Please design the lower half of the bulging baluster on a brass-look table lamp's column. Take the top of the trumpet below it as datum. The trumpet is 0.8 mm sheet with a 21 mm hole, and flat to 24 mm across.

The upper half begins 30 mm above the datum, where both are 59 mm across. Its face there has a recess, 53 mm wide at the mouth, 52.6 mm at the bottom and 1.8 mm deep, to centre the two halves. A 17 mm pipe runs up the axis and squeezes the stack with 1 kN; nothing else holds this piece.

It is in full view and should look like turned, ringed brass, slim at the trumpet. The cost won't bear solid brass. Indoor use, touched by hand, 20,000 a year.

A hollow shell is enough, because 1 kN on the foot's seat, 24 mm outside and 21 mm inside, is only 9 MPa. At this volume a die casting pays for its tool and brings the rings with it, so the shell is zinc, buffed, brass plated over copper and lacquered.

The widest place is at the joint. From there both the outside and the hollow only narrow toward the foot, so the die opens without slides. The wall is about 2 mm along the slope.

Two low spigots do the centring. At the foot a ring 1.5 mm high, 20.6 mm across, enters the trumpet's hole. At the joint a lip 1.5 mm high, 52.6 mm across, enters the upper half's recess with 0.2 mm of play all round and 0.3 mm at its end, so the load passes through the broad outer faces and not the lip. The foot is closed to a 17.5 mm hole, which keeps the shell centred on the pipe.

The model, in OpenSCAD:

```openscad
// Lower baluster, drawn upside down: z = 0 is the joint with the upper half, and the foot's seat on the trumpet is at z = 30.

$fn = 96;

PIPE_CLEAR = 17.5;
TRUMPET_HOLE = 21;
SHELL_H = 30;
BULGE_R = 29.5;
BORE_R = 11;
LIP_R = 26.5;
LIP_H = 1.5;

// Corners are [r, z] or [r, z, fillet].
SHELL_OUT = [
    [BULGE_R, 0], [BULGE_R - 0.04, 2, 1.4],
    [26.4, 3.9, 0.5], [25.6, 5.6, 1],
    [23, 6.8, 0.5], [22.2, 8.8, 1],
    [19.6, 10, 0.5], [19, 11.4, 1],
    [13.5, 17, 10], [13.2, SHELL_H]
];
SHELL_IN = [[24.5, 3, 1], [11.4, 15.5, 10]];

FOOT_T = 2;
FOOT_SPIGOT = 1.5;
SHELL_PLAY = 0.2;

LOWER_SHELL = [
    each SHELL_OUT,
    [TRUMPET_HOLE / 2 - SHELL_PLAY, SHELL_H],
    [TRUMPET_HOLE / 2 - 2 * SHELL_PLAY, SHELL_H + FOOT_SPIGOT],
    [PIPE_CLEAR / 2, SHELL_H + FOOT_SPIGOT],
    [PIPE_CLEAR / 2 + 0.2, SHELL_H - FOOT_T],
    [BORE_R, SHELL_H - FOOT_T, 1],
    SHELL_IN[1],
    SHELL_IN[0],
    [LIP_R - 1.7, -LIP_H],
    [LIP_R - 2 * SHELL_PLAY, -LIP_H],
    [LIP_R - SHELL_PLAY, 0]
];

function xy(c) = [c[0], c[1]];
function unit(v) = v / norm(v);

// The arc of radius r that rounds corner p between its neighbours a and b.
function fillet(a, p, b, r) =
    let (
        u = unit(a - p),
        v = unit(b - p),
        half = acos(u * v) / 2,
        centre = p + unit(u + v) * r / sin(half),
        start = p + u * r / tan(half) - centre,
        from = atan2(start[1], start[0]),
        sweep = (cross(u, v) < 0 ? 1 : -1) * (180 - 2 * half),
        steps = ceil(abs(sweep) * $fn / 360)
    )
    [for (i = [0 : steps]) centre + r * [cos(from + sweep * i / steps), sin(from + sweep * i / steps)]];

// The half section of a round piece.
module section(corners) {
    n = len(corners);
    polygon([
        for (i = [0 : n - 1])
            let (c = corners[i])
            each len(c) == 3
                ? fillet(xy(corners[(i + n - 1) % n]), xy(c), xy(corners[(i + 1) % n]), c[2])
                : [c]
    ]);
}

rotate_extrude() section(LOWER_SHELL);
```
